Inside a servo motor's rear end, a power socket must be held so that its plug can be pushed in from above with about 48 N; 10,000 a year, near 120 °C. Measured from the shaft's axis and back from a flat cast floor, there are M2.5 threads on a 25.6 mm circle at 30° and 150°, with 90° on top, a shaft of 8 mm through the middle, and from 9 mm back an encoder whose flat top lies 12 mm above the axis. The socket slides onto a tab 9 mm wide and 1.5 mm thick, whose underside is 13.2 mm above the axis; it starts 15 mm from the floor, takes 6 mm of tab, is pushed at 20.8 mm, and its own underside is only 0.6 mm above the encoder.

A flat foot with one upright tab is a single bend. The socket wants 1.5 mm sheet, so the whole piece is stamped from it, galvanised against rust.

The foot is a 6 mm strip through both screws, notched to 11 mm diameter round the shaft. The tab turns up with a 1.5 mm inside radius and ends 21 mm from the floor, which fills the socket's 6 mm. Its top corners are rounded to lead the socket on.

Stiffness is the tight point. The push acts 20 mm from the foot's middle: 48 × 20 = 960 N·mm on a section of 9 × 1.5² / 6 = 3.4 mm³, about 285 MPa at the bend. That is around the yield of the common soft sheet, DX51D, for which no least yield is guaranteed, so a tab of that could stay bent. The sheet is therefore galvanised S350GD, which yields at 350 MPa or more. It springs back further than soft sheet, so the tool must overbend the tab more. I estimate that the tab gives 0.5 mm, nearly all of the 0.6 mm above the encoder. Whether it keeps a set must be tested.

The model, in FreeCAD:

```python
"""Socket bracket. Its tab holds the power socket; z = 0 is the cast floor, z runs back from it, and y up from the shaft's axis."""

import math
import FreeCAD as App
import Part
from FreeCAD import Vector

CLEARANCE = {2.5: 2.9, 3: 3.4}
BRAKE_SCREWS = (30, 150, 260)  # angles of the screws that hold a brake under the same floor; the bracket's own stand at the first two
BRACKET_T = 1.5  # galvanised S350GD; the plug's push brings the bend to about 285 MPa
BRACKET_CIRCLE = 25.6
BRACKET_SCREWS = BRAKE_SCREWS[:2]
BRACKET_FOOT_W = 6
BRACKET_NOTCH_D = 11
TAB_W, TAB_Y, TAB_L = 9, 13.2, 21


def polar(radius, angle):
    return radius * math.cos(math.radians(angle)), radius * math.sin(math.radians(angle))


def bracket_flat(end):
    """The bracket's foot, and its strip as far as y = end."""
    x, y = polar(BRACKET_CIRCLE / 2, BRACKET_SCREWS[0])
    r, w = BRACKET_FOOT_W / 2, TAB_W / 2
    outline = Part.Wire([
        Part.LineSegment(Vector(-x, y - r, 0), Vector(x, y - r, 0)).toShape(),
        Part.Arc(Vector(x, y - r, 0), Vector(x + r, y, 0), Vector(x, y + r, 0)).toShape(),
        Part.LineSegment(Vector(x, y + r, 0), Vector(w, y + r, 0)).toShape(),
        Part.LineSegment(Vector(w, y + r, 0), Vector(w, end, 0)).toShape(),
        Part.LineSegment(Vector(w, end, 0), Vector(-w, end, 0)).toShape(),
        Part.LineSegment(Vector(-w, end, 0), Vector(-w, y + r, 0)).toShape(),
        Part.LineSegment(Vector(-w, y + r, 0), Vector(-x, y + r, 0)).toShape(),
        Part.Arc(Vector(-x, y + r, 0), Vector(-x - r, y, 0), Vector(-x, y - r, 0)).toShape(),
    ])
    flat = Part.Face(outline).extrude(Vector(0, 0, BRACKET_T))
    flat = flat.cut(Part.makeCylinder(BRACKET_NOTCH_D / 2, BRACKET_T))  # round the shaft
    corners = [e for e in flat.Edges
               if e.BoundBox.ZLength > BRACKET_T / 2
               and abs(e.CenterOfMass.x) < w + 0.1
               and e.CenterOfMass.y < end - 0.1]
    flat = flat.makeFillet(BRACKET_T, corners)
    for sx in (-x, x):
        flat = flat.cut(Part.makeCylinder(CLEARANCE[2.5] / 2, BRACKET_T, Vector(sx, y, 0)))
    return flat


def bracket_tab(bend):
    """The bend from y = bend, and the tab that stands on it."""
    def point(y, z):
        return Vector(-TAB_W / 2, y, z)

    def bend_middle(radius):
        dy, dz = polar(radius, -45)
        return point(bend + dy, 2 * BRACKET_T + dz)

    back = TAB_Y + BRACKET_T
    section = Part.Wire([
        Part.Arc(point(bend, 0), bend_middle(2 * BRACKET_T), point(back, 2 * BRACKET_T)).toShape(),
        Part.LineSegment(point(back, 2 * BRACKET_T), point(back, TAB_L)).toShape(),
        Part.LineSegment(point(back, TAB_L), point(TAB_Y, TAB_L)).toShape(),
        Part.LineSegment(point(TAB_Y, TAB_L), point(TAB_Y, 2 * BRACKET_T)).toShape(),
        Part.Arc(point(TAB_Y, 2 * BRACKET_T), bend_middle(BRACKET_T), point(bend, BRACKET_T)).toShape(),
        Part.LineSegment(point(bend, BRACKET_T), point(bend, 0)).toShape(),
    ])
    tab = Part.Face(section).extrude(Vector(TAB_W, 0, 0))
    corners = [e for e in tab.Edges
               if e.CenterOfMass.z > TAB_L - 0.01 and e.BoundBox.XLength < 0.1]
    return tab.makeFillet(BRACKET_T, corners)


bend = TAB_Y - BRACKET_T
result = bracket_flat(bend).fuse(bracket_tab(bend)).removeSplitter()
Part.show(result)
```
